Design the middle length of a 60 mm square servo motor, 85.5 mm long, which grips the stator and takes its heat. Measured from the front end, the steel stator (56.10 mm across) sits from 18 to 71 mm and enters from the rear; its front windings are 54.4 mm wide. It must resist 3.8 N m with the motor at 100 °C, and a 2.5 mm pin at 69.5 mm clocks it. Both end pieces have 56.97 mm spigots, 2 mm long, and M3 screws 26.5 and 16.7 mm from the centre lines, repeated every quarter turn. M4 mounting screws with 7 mm heads pass along the corners, 24.75 mm from both centre lines. One side carries a sealed lead cover on a flat 29.7 mm from the axis, from 53 mm to the rear: M3 screws at 67 mm, 16 mm either side; an M3 earth screw at 75.5 mm, 12.2 mm aside; a 6 x 15 mm wire opening at 79.5 mm. Yearly need: 30,000.

The outside is the same along the whole length, so an extrusion in 6063-T6, sawn and bored, gives it with its corner recesses and without draft. Shallow bands of ribs run along the sides.

The stator is held by shrinkage. A 56.00 mm bore leaves 0.10 mm of interference. At 200 °C the bore grows by 56 × 23e-6 × 180 = 0.23 mm, so the stator drops in. At 100 °C about 0.05 mm of grip is left. The mean hoop stress stays below 0.10/56 × 69 GPa = 123 MPa; the thin sides can see more, so a shrink test must prove them.

The bore steps down to 55 mm ahead of the stator, which gives it a stop at 18 mm and clears the windings. A 2 mm cone leads it in from the rear. Registers of 57 mm at both ends take the spigots, and the M3 threads are 9 mm deep, 1.3 mm outside them.

The cover's threads are blind: the drilled holes end 0.9 mm short of the bore, so no water follows the screws. The earth hole and window open through the wall under the cover.

The part in CadQuery (millimetres):

```python
"""Frame. Origin on the front end."""

import math
import cadquery as cq

BODY = 60
RECESS_AT, RECESS_R, EDGE_R = 20, 5.5, 1.8  # corner recesses for the mounting screws
SCREW_OUT, SCREW_SIDE = 26.5, 16.7  # screws of the end pieces, one to a side at each end
FRAME_Z = 7.5
HOUSING_Z = 93
SPIGOT_D = 57
REGISTER_H = 2.5
PRESS = 0.03
LEAD_IN = 0.3
PITCH = {2: 0.4, 2.5: 0.45, 3: 0.5, 5: 0.8}
TAP_RUN = 3  # pitches of drilled hole under a blind thread
FRAME_L = HOUSING_Z - FRAME_Z
RIB_FROM, RIB_PITCH, RIB_GROOVES, RIB_R = 12, 1.2, 5, 0.45  # two bands to a side
FRAME_BORE, STATOR_LEAD = 55, 2  # as extruded, and the length of the cone that leads the stator in
FRAME_THREAD = 9
PAD_X = 29.7  # milled seat of the lead cover
WINDOW_Z, WINDOW_L, WINDOW_W, WINDOW_R = 87, 6, 15, 2.5  # for the wires
EARTH_Z = 83
EARTH_Y = -12.2
STATOR_D = 56
STACK_Z, LAMINATIONS, LAMINATION_T = 25.5, 106, 0.5
STACK = LAMINATIONS * LAMINATION_T
PIN_D = 2.5
PIN_Z = STACK_Z + STACK - 1.5
COVER_Z = 78
COVER_L = 32
COVER_SCREW_Z = 74.5
COVER_SCREW_Y = 16
COVER_THREAD = 4
COVER_DRILLED = 4.8
GROMMET_FRONT = 1


def tan(angle):
    return math.tan(math.radians(angle))


def drilled(size, thread):
    """Depth of the drilled hole under a blind thread."""
    return thread + TAP_RUN * PITCH[size]


BODY_SCREWS = [(SCREW_OUT, SCREW_SIDE), (-SCREW_SIDE, SCREW_OUT), (-SCREW_OUT, -SCREW_SIDE), (SCREW_SIDE, -SCREW_OUT)]


def on_side(edge):
    """Whether an edge along z lies on the outer sides of the body."""
    center = edge.Center()
    return max(abs(center.x), abs(center.y)) > BODY / 2 - 0.01


def body():
    return (
        cq.Workplane("XY")
        .rect(BODY, BODY)
        .extrude(FRAME_L)
        .rarray(BODY, BODY, 2, 2)
        .rect(BODY - 2 * RECESS_AT, BODY - 2 * RECESS_AT)
        .cutBlind(FRAME_L)
        .edges("|Z")
        .filter(lambda e: not on_side(e))
        .fillet(RECESS_R)
        .edges("|Z")
        .filter(on_side)
        .fillet(EDGE_R)
    )


def revolved(points):
    """A closed outline of (radius, z) points, revolved about z."""
    return cq.Workplane("XZ").polyline(points).close().revolve(360, (0, 0), (0, 1))


def tapped_hole(size, thread, depth=None):
    """A blind tapped hole from z = 0 downward, with the drill's point."""
    depth = depth or drilled(size, thread)
    r = (size - PITCH[size]) / 2
    return revolved([(0, 0), (size / 2, 0), (size / 2, -thread), (r, -thread), (r, -depth), (0, -depth - r / tan(59))])


def at_points(plane, points, tool):
    """Copies of the tool at points of the plane."""
    return cq.Workplane(plane).pushPoints(points).eachpoint(lambda loc: tool.val().moved(loc), True)


def rib_band():
    """Round crests and troughs in turn, the crests flush with the side."""
    step = RIB_PITCH / 4
    sag = RIB_R - math.sqrt(RIB_R**2 - step**2)
    half = RIB_GROOVES * RIB_PITCH / 2
    band = cq.Workplane("XY").moveTo(BODY / 2, -half)
    for k in range(1, 4 * RIB_GROOVES, 2):
        band = band.radiusArc((BODY / 2 - sag, k * step - half), RIB_R if k % 4 == 3 else -RIB_R)
    return (
        band.radiusArc((BODY / 2, half), -RIB_R)
        .lineTo(BODY / 2 - 1, half)
        .lineTo(BODY / 2 - 1, -half)
        .close()
        .extrude(FRAME_L)
    )


def extrusion():
    """The extrusion's outside, with its bands of fine ribs."""
    width = RIB_GROOVES * RIB_PITCH
    section = body()
    strip = cq.Workplane("XY").center(BODY / 2, 0).rect(1, width).extrude(FRAME_L)
    ribs = rib_band()
    for k in range(4):
        for way in (1, -1):
            offset = (0, way * (RIB_FROM + width / 2), 0)
            section = section.cut(strip.translate(offset).rotate((0, 0, 0), (0, 0, 1), 90 * k))
            section = section.union(ribs.translate(offset).rotate((0, 0, 0), (0, 0, 1), 90 * k))
    return section


PAD_FROM = COVER_Z - COVER_L / 2 - GROMMET_FRONT - 0.5
COVER_HOLES = [(COVER_SCREW_Z - FRAME_Z, way * COVER_SCREW_Y) for way in (1, -1)]
EARTH_HOLE, PIN_HOLE = (EARTH_Z - FRAME_Z, -EARTH_Y), (PIN_Z - FRAME_Z, 0)

c, register, bore, shoulder = LEAD_IN, SPIGOT_D / 2, STATOR_D / 2, STACK_Z - FRAME_Z
pad = cq.Plane(origin=(PAD_X, 0, 0), xDir=(0, 0, 1), normal=(1, 0, 0))  # its y is the motor's -y

frame = extrusion().cut(
    revolved([(0, 0), (register + c, 0), (register, c), (register, REGISTER_H), (FRAME_BORE / 2, REGISTER_H),
              (FRAME_BORE / 2, shoulder), (bore, shoulder), (bore, FRAME_L - REGISTER_H - STATOR_LEAD),
              (register, FRAME_L - REGISTER_H), (register, FRAME_L - c), (register + c, FRAME_L), (0, FRAME_L)])
)

# screws of the end pieces
end_hole = tapped_hole(3, FRAME_THREAD)
frame = frame.cut(at_points(cq.Plane.XY(), BODY_SCREWS, end_hole.rotate((0, 0, 0), (1, 0, 0), 180)))
frame = frame.cut(at_points(cq.Plane.XY(origin=(0, 0, FRAME_L)), BODY_SCREWS, end_hole))

# seat of the lead cover
frame = frame.cut(
    cq.Workplane(pad).center(PAD_FROM - FRAME_Z + FRAME_L / 2, 0).rect(FRAME_L, BODY).extrude(1)
)
frame = frame.cut(
    cq.Workplane(pad)
    .center(WINDOW_Z - FRAME_Z, 0)
    .rect(WINDOW_L, WINDOW_W)
    .extrude(-PAD_X / 2)
    .edges("|X")
    .fillet(WINDOW_R)
)
frame = frame.cut(cq.Workplane(pad).pushPoints([EARTH_HOLE]).circle(3 / 2).extrude(-PAD_X / 2))
frame = frame.cut(cq.Workplane(pad).pushPoints([PIN_HOLE]).circle((PIN_D - PRESS) / 2).extrude(-PAD_X / 2))
frame = frame.cut(at_points(pad, COVER_HOLES, tapped_hole(3, COVER_THREAD, COVER_DRILLED)))

result = frame
```
